A video camera rides on the nose of our mowing robot, under three protective steel hoops. Your piece carries both.

Datum: the body's centre, x forward, heights from the ground. The body's flat front is at x = 400. Behind it the frame offers four M4 threads at y = ±78 and ±126, height 459. The camera's foot is 36 x 44 mm, with M4 threads at x = 452, y = ±15, and its cable leaves downward between them. The hoops are 10 mm steel tube with open ends, to be welded on at height 430:

- x = 464, y = ±100
- x = 450, y = ±155
- x = 436, y = ±208

A branch can press on the top of any hoop, 90 mm above its feet, with 200 N. Stay behind x = 490, where the tyres end. Rain collects in open tubes. 30 a year.

Steel hoops want a steel base, so I cut the shelf from 3 mm S235 and fold a tab up along its rear edge. A separate bracket would add a weld and bring nothing.

The shelf is 440 mm wide, which leaves 7 mm outside the widest hoop's tube, and it ends at x = 476. Its front corners are rounded to 40 mm so that branches slide off. The tab is 270 mm wide, enough for all four screws, and stands flat on the body.

The worst push is backward at a hoop's top: 200 N x 90 mm = 18 N·m at the fold. With 270 x 3² / 6 = 405 mm³ that makes 44 MPa there. The plate right round a hoop's foot is the weaker spot, and I want it push-tested.

Under each hoop leg a 4 mm hole lets water out. Two 4.5 mm holes hold the camera, and a 10 mm hole between them passes its cable.

The model, in CadQuery:

```python
"""Guard shelf, from the body's centre and the ground. Here the front is -x: the brief's x = 400 is -400."""

import cadquery as cq

CLEAR = {3: 3.4, 4: 4.5, 5: 5.5, 6: 6.6, 8: 9, 10: 11}

BODY_R = 400
HANDLE_X = 102
HANDLE_Z = 472
HANDLE_HOLES = (24, 13)
SHELF_X, SHELF_HALF, SHELF_Z, SHELF_T, SHELF_TAB = (-476, -408), 220, 427, 3, (135, 467)
SHELF_SCREWS = [(s * HANDLE_X + t * HANDLE_HOLES[0], HANDLE_Z - HANDLE_HOLES[1]) for s in (-1, 1) for t in (-1, 1)]
HOOPS = {"Inner hoop": (-464, 100), "Middle hoop": (-450, 155), "Outer hoop": (-436, 208)}  # x, half width
CAMERA_X, CAMERA_SCREW = -452, 15  # two M4 in its foot

top = SHELF_Z + SHELF_T

plate = (
    cq.Workplane("XY", origin=(SHELF_X[0], 0, SHELF_Z))
    .box(SHELF_X[1] - SHELF_X[0], 2 * SHELF_HALF, SHELF_T, centered=(False, True, False))
    .edges("|Z and <X").fillet(40)
    .edges("|Z and >X").fillet(6)
)

# the tab, bent up against the body with an inside radius of SHELF_T
tab = (
    cq.Workplane("XZ")
    .moveTo(SHELF_X[1], SHELF_Z)
    .lineTo(-BODY_R - 2 * SHELF_T, SHELF_Z)
    .tangentArcPoint((-BODY_R, SHELF_Z + 2 * SHELF_T), relative=False)
    .lineTo(-BODY_R, SHELF_TAB[1])
    .lineTo(-BODY_R - SHELF_T, SHELF_TAB[1])
    .lineTo(-BODY_R - SHELF_T, top + SHELF_T)
    .tangentArcPoint((-BODY_R - 2 * SHELF_T, top), relative=False)
    .lineTo(SHELF_X[1], top)
    .close()
    .extrude(SHELF_TAB[0], both=True)
)

shelf = (
    plate.union(tab)
    .copyWorkplane(cq.Workplane("YZ", origin=(-BODY_R, 0, 0)))
    .pushPoints(SHELF_SCREWS).hole(CLEAR[4])
    .copyWorkplane(cq.Workplane("XY", origin=(0, 0, top)))
    .pushPoints([(CAMERA_X, s * CAMERA_SCREW) for s in (-1, 1)]).hole(CLEAR[4])
    .pushPoints([(CAMERA_X, 0)]).hole(10)
    .pushPoints([(x, s * half) for x, half in HOOPS.values() for s in (-1, 1)]).hole(4)  # the hoops drain here
)

result = shelf
```
